The fixed half of a prosthetic wrist bears 5 N m in bending, a 500 N pull and a 900 N push. Heights start at its mounting face; y points to the palm. Below is a cap with a pilot 19.96 mm across and 0.8 mm high, and four M2.5 cap screws at (±5, ±11). The rotator pivots on an M3 bolt at 12.7 mm. It is 17.9 mm wide at the bolt and 12.6 mm at its 11.7 mm radius heel, whose edges are rounded by 1 mm and whose flanks stand upright at y = ±7.4 when bent 31.5°, where it must stop. A flat plate 6.2 mm above the pivot swings with it. A lock plate, 17.8 × 1.5 mm, slides 3.2 mm along y at 4.7 mm, until the push plate on its end meets the base's side. Its spring, 3.2 mm across and 11.3 mm long, lies at 2.6 mm height and starts at y = −21.7. A cover ring, 35 mm outside and 31.9 mm in its bore, rests at 6.26 mm on M2 screws at (±11.6, ±7.6). Sweat and drips reach it; 200 are made a year.

Lugs, slide and stop must stay true to one another, so they are one piece of 7075-T6, milled and anodised. At 200 a year a casting would still need all these faces machined.

- **Lugs:** 3 mm thick and 18 mm apart. Half the push plus half of a 590 N reaction is 745 N on 3 × 3 mm, or 83 MPa. Their tops are cut back at 30°, which leaves 0.5 mm under the swinging plate at 30° of bend.
- **Slide:** a channel 18 mm wide and 1.56 mm deep, closed by the cover ring. The screw heads are sunk 2.7 mm, so the lock plate passes over them.
- **Stop:** a window of 14.6 × 14.8 mm lets the heel through and catches it flat at either end. 5 N m on a lever of 8.5 mm is 590 N. The wall there is only 1.2 mm beside the screw counterbores, and 3 mm or more between them; to be tested.
- **Spring bore:** 3.3 mm, blind, ending 3 mm short of the window.

The model, in FreeCAD:

```python
"""Wrist base. Its mounting face, from which the brief counts heights, lies at z = 22.8."""

import math
import FreeCAD as App
import Part
from FreeCAD import Vector

CAP_TOP = 22.8
PILOT_D = 20
PILOT_SEAT = 1
STACK_SCREWS = [(sx * 5, sy * 11) for sx in (-1, 1) for sy in (-1, 1)]
STACK_BORE = (4.8, 2.7)
WRIST_Z, WRIST_SWING, WRIST_D = 35.5, 30, 35
HEEL_WINDOW = (14.6, 14.8, 1.6)
BASE_TOP, BASE_PAD_D, CHANNEL_Z, SLIDER_T = 25.8, 31.8, 27.5, 1.5
PAD_TOP = CHANNEL_Z + SLIDER_T + 0.06
EAR_X, EAR_HALF, EAR_RISE, EAR_GAP = (9, 12), 4.5, 5.5, 0.5
COVER_SCREWS = [(sx * 11.6, sy * 7.6) for sx in (-1, 1) for sy in (-1, 1)]
ROTATOR_RISE = 6.2
BOLT_D = 3
LOCK_TRAVEL = 3.2
PUSH_Y = -WRIST_D / 2 - LOCK_TRAVEL
LOCK_SPRING = dict(wire=0.5, outer=3.2, active_coils=11, free_length=13.3, fitted_length=11.3)  # 5 N on the push plate
LOCK_SPRING_Z, LOCK_BORE_D, LOCK_SEAT_Y = 25.4, LOCK_SPRING["outer"] + 0.1, PUSH_Y - 1
LOCK_BORE_END = LOCK_SEAT_Y + LOCK_SPRING["fitted_length"]
CLEAR = {1.6: 1.8, 2: 2.2, 2.5: 2.7, 3: 3.2}


def outline(*points):
    return Part.Face(Part.makePolygon([Vector(*p) for p in points + points[:1]]))


def rod(d, start, end):
    along = Vector(*end) - Vector(*start)
    return Part.makeCylinder(d / 2, along.Length, Vector(*start), along)


def block(x, y, z):
    return Part.makeBox(x[1] - x[0], y[1] - y[0], z[1] - z[0], Vector(x[0], y[0], z[0]))


def upright_edges(shape):
    """The edges of a block that run along z."""
    return [e for e in shape.Edges
            if math.hypot(e.Vertexes[0].X - e.Vertexes[-1].X, e.Vertexes[0].Y - e.Vertexes[-1].Y) < 1e-6]


def ear_shoulder():
    """Height over the pivot at which the sloping top of a lug (ear) ends: the swinging plate passes over that slope with a gap."""
    a = math.radians(WRIST_SWING)
    return (ROTATOR_RISE - EAR_GAP - EAR_HALF * math.sin(a)) / math.cos(a)


def ear_flat():
    return EAR_HALF - (EAR_RISE - ear_shoulder()) / math.tan(math.radians(WRIST_SWING))


part = rod(WRIST_D, (0, 0, CAP_TOP), (0, 0, BASE_TOP))
part = part.fuse(rod(BASE_PAD_D, (0, 0, BASE_TOP), (0, 0, PAD_TOP)))
part = part.cut(rod(PILOT_D, (0, 0, CAP_TOP), (0, 0, CAP_TOP + PILOT_SEAT)))

ears = []
for side in (-1, 1):
    x = sorted((side * EAR_X[0], side * EAR_X[1]))
    ear = block(x, (-EAR_HALF, EAR_HALF), (PAD_TOP, WRIST_Z + EAR_RISE))
    ears.append(ear.makeFillet(1.5, [e for e in upright_edges(ear) if abs(e.CenterOfMass.x) > EAR_X[0] + 1]))
part = part.multiFuse(ears).removeSplitter()

cuts = []
for side in (-1, 1):
    profile = [(side * ear_flat(), EAR_RISE), (side * EAR_HALF, ear_shoulder()), (side * (EAR_HALF + 1), ear_shoulder()), (side * (EAR_HALF + 1), EAR_RISE + 1), (side * ear_flat(), EAR_RISE + 1)]
    facet = outline(*[(-WRIST_D, y, WRIST_Z + z) for y, z in profile])
    cuts.append(facet.extrude(Vector(2 * WRIST_D, 0, 0)))
cuts.append(block((-EAR_X[0], EAR_X[0]), (-WRIST_D, WRIST_D), (CHANNEL_Z, PAD_TOP)))

width, depth, corner = HEEL_WINDOW
window = block((-width / 2, width / 2), (-depth / 2, depth / 2), (CAP_TOP, CHANNEL_Z))
cuts.append(window.makeFillet(corner, upright_edges(window)))

cuts.append(rod(LOCK_BORE_D, (0, -WRIST_D, LOCK_SPRING_Z), (0, LOCK_BORE_END, LOCK_SPRING_Z)))
for x, y in STACK_SCREWS:
    cuts.append(rod(CLEAR[2.5], (x, y, CAP_TOP - 1), (x, y, CHANNEL_Z)))
    cuts.append(rod(STACK_BORE[0], (x, y, CHANNEL_Z - STACK_BORE[1]), (x, y, CHANNEL_Z)))
for x, y in COVER_SCREWS:
    cuts.append(rod(2, (x, y, CAP_TOP - 1), (x, y, PAD_TOP + 1)))
cuts.append(rod(BOLT_D, (-WRIST_D, 0, WRIST_Z), (WRIST_D, 0, WRIST_Z)))

for tool in cuts:
    part = part.cut(tool)

result = part.removeSplitter()
Part.show(result)
```
